- Joins a damper's piston rod to the crank pin of a prosthetic knee.
- Datum: the pin's axis; the rod lies square to it.
- Pin: 8 mm, in two flanged bushes pressed in from either side. Each is 10 mm outside and 7.5 mm long, including a 1 mm flange 15 mm wide.
- Fork of the knee: 15.8 mm between its cheeks. Its floor is 9.9 mm from the pin's axis.
- Rod: 10 mm in diameter, with its shoulder 19 mm from the pin's axis. Its M8 × 1 stud is 10 mm long, with the last 8.4 mm threaded.
- With the knee fully bent, other parts pass close over the rod's end. Keep the neck under 12 mm in the plane of swing.
- Load: up to 7.24 kN of push, and less pull, at every step.
- Low mass; 1,500 a year.

The fork sets the width. The body is 13.5 mm wide, so with two 1 mm flanges it measures 15.5 mm and has 0.3 mm of side play. A head of 8 mm radius leaves 3 mm round the 10 mm bore, backs the flanges fully and clears the fork's floor by 1.9 mm.

The neck is 11 mm deep in the plane of swing, which leaves 1.5 mm beside the M8 thread. Across the fork there is more room, so it keeps the full 13.5 mm. Fillets of 6 mm blend neck and head.

The fine thread is 11 mm deep, so the rod's shoulder seats before the stud bottoms. If the thread takes all of the push, its shear is 7,240 / (0.75 × π × 8 × 8.4) = 46 MPa, which suits 7075 aluminium. The core hole ends 1.3 mm short of the bore, so the eye can't be shorter. Its floor is milled flat, because the point of a 7 mm twist drill is 2.1 mm long and would break into the bore.

Outline and bore are milled in one set-up, then the thread from the end. It is clear-anodised.

CAD program (CadQuery, mm):

```python
"""Rod eye. Its neck passes close under other parts when the knee is fully bent."""

import cadquery as cq

PIVOT_D = 8
BUSH_WALL = 1
STUD_L, ROD_EYE_R, ROD_EYE_W, ROD_EYE_NECK, ROD_EYE_L = 10, 8, 13.5, 11, 19


def tapped(d, depth, pitch, beyond=2.5):
    """The steps of a blind thread, with the core hole some pitches deeper."""
    return (d, depth), (d - pitch, depth + beyond * pitch)


ROD_EYE_THREAD = tapped(8, STUD_L + 1, 1, 1.7)

eye = (
    cq.Workplane("YZ")
    .circle(ROD_EYE_R)
    .extrude(ROD_EYE_W / 2, both=True)
    .moveTo(0, -ROD_EYE_L / 2)
    .rect(ROD_EYE_NECK, ROD_EYE_L)
    .extrude(ROD_EYE_W / 2, both=True)
)
eye = (
    eye.edges("|X")
    .edges(cq.selectors.BoxSelector((-ROD_EYE_W, -ROD_EYE_R, -ROD_EYE_R), (ROD_EYE_W, ROD_EYE_R, -1)))
    .fillet(6)
)
eye = eye.cut(
    cq.Workplane("YZ").circle(PIVOT_D / 2 + BUSH_WALL).extrude(ROD_EYE_W / 2, both=True)
)
for d, depth in ROD_EYE_THREAD:
    eye = eye.cut(cq.Workplane("XY", origin=(0, 0, -ROD_EYE_L)).circle(d / 2).extrude(depth))

result = eye
```
